- Cools one half of a UPS inverter. Two IGBTs of 25 W and a diode of 12 W run together; a 17 W thyristor works only in bypass.
- Datum: x = 0 is the mounting face, y = 0 its middle along the air stream, z = 0 the board.
- Devices: M3 screws at z = 21 mm, y = ±14 and ±42, 12 long with 6.6 taken up outside the face. They lie on flat insulators up to z = 33. A sensor takes M3 at y = 0, z = 50.
- Board: M3 screws from below at x = 3, y = ±56.
- A film hood and a small board rest on top at z = 100, on M3 points at x = 3, y = 0 and ±56.
- An identical sink faces this one across x = 40. A choke begins at y = 68.
- Air flows along y from a 116 mm fan bore, at up to 48 °C.
- 8,000 a year.

The air runs straight along y, so the section can be the same all the way: a comb extruded in 6063, sawn to 120 mm, then drilled and tapped in a jig.

It is 39 mm deep, which leaves 2 mm between its fin tips and those of the opposite sink. Little air can slip through there unused. Eighteen fins of 1.5 mm, 33 mm long and 4.3 mm apart, fill the 100 mm of height. At an estimated 0.30 K/W, still to be tested, 62 W × 0.30 = 19 K above the air.

The base is 6 mm thick. The device screws reach 5.4 mm into it, and their holes at z = 21 and 50 come out midway between two fins, so drill and tap run free.

The same base takes the M3 threads in its edges, with 1.5 mm of metal on either side: two below, 12 mm deep, and three on top, 7 mm deep. The top row is symmetrical, so one piece serves on both sides of the air stream.

The model, in FreeCAD:

```python
"""Heat sink."""

import FreeCAD as App
import Part
from FreeCAD import Vector

RIGHT = Vector(1, 0, 0)
DOWN = Vector(0, 0, -1)
UP = Vector(0, 0, 1)
BOTH = (-1, 1)
SINK, SINK_BASE, SINK_FINS = (39, 120, 100), 6, (18, 1.5)  # fins: how many, how thick
SINK_HOLES = 112
SENSOR_Z = 50
DEVICE_PITCH = 28
DEVICE_Z = 21
SINK_LOADS = ("IGBT", "Fast diode", "IGBT", "Thyristor")

SINK_SPOTS = [(SINK_BASE / 2, s * SINK_HOLES / 2) for s in BOTH]
DEVICE_SPOTS = [((k - (len(SINK_LOADS) - 1) / 2) * DEVICE_PITCH, DEVICE_Z) for k in range(len(SINK_LOADS))]
SENSOR_SPOT = (0, SENSOR_Z)
SINK_TAPS = [([Vector(0, y, z) for y, z in [*DEVICE_SPOTS, SENSOR_SPOT]], RIGHT, 7),
             ([Vector(x, y, 0) for x, y in SINK_SPOTS], UP, 12),
             ([Vector(x, y, SINK[2]) for x, y in [*SINK_SPOTS, (SINK_BASE / 2, 0)]], DOWN, 7)]  # M3, with depths
size = SINK
base = SINK_BASE
fins = SINK_FINS
taps = SINK_TAPS

(w, length, h), (count, fin_t) = size, fins
gap = (h - count * fin_t) / (count - 1)
sink = Part.makeBox(w, length, h, Vector(0, -length / 2, 0))

# The gaps between the fins, rounded at the base and open at the tips
slot = Part.makeBox(w, length, gap, Vector(base, -length / 2, fin_t))
roots = [e for e in slot.Edges
         if abs(e.CenterOfMass.x - base) < 1e-6 and abs(e.Length - length) < 1e-6]
slot = slot.makeFillet(fin_t, roots)
sink = sink.cut([slot.translated(Vector(0, 0, k * (gap + fin_t))) for k in range(count - 1)])

holes = []
for places, way, depth in taps:
    for place in places:
        holes.append(Part.makeCylinder(3 / 2, depth, place, way))
        holes.append(Part.makeCylinder(2.5 / 2, depth + 2, place, way))
sink = sink.cut(holes)

result = sink
Part.show(result)
```
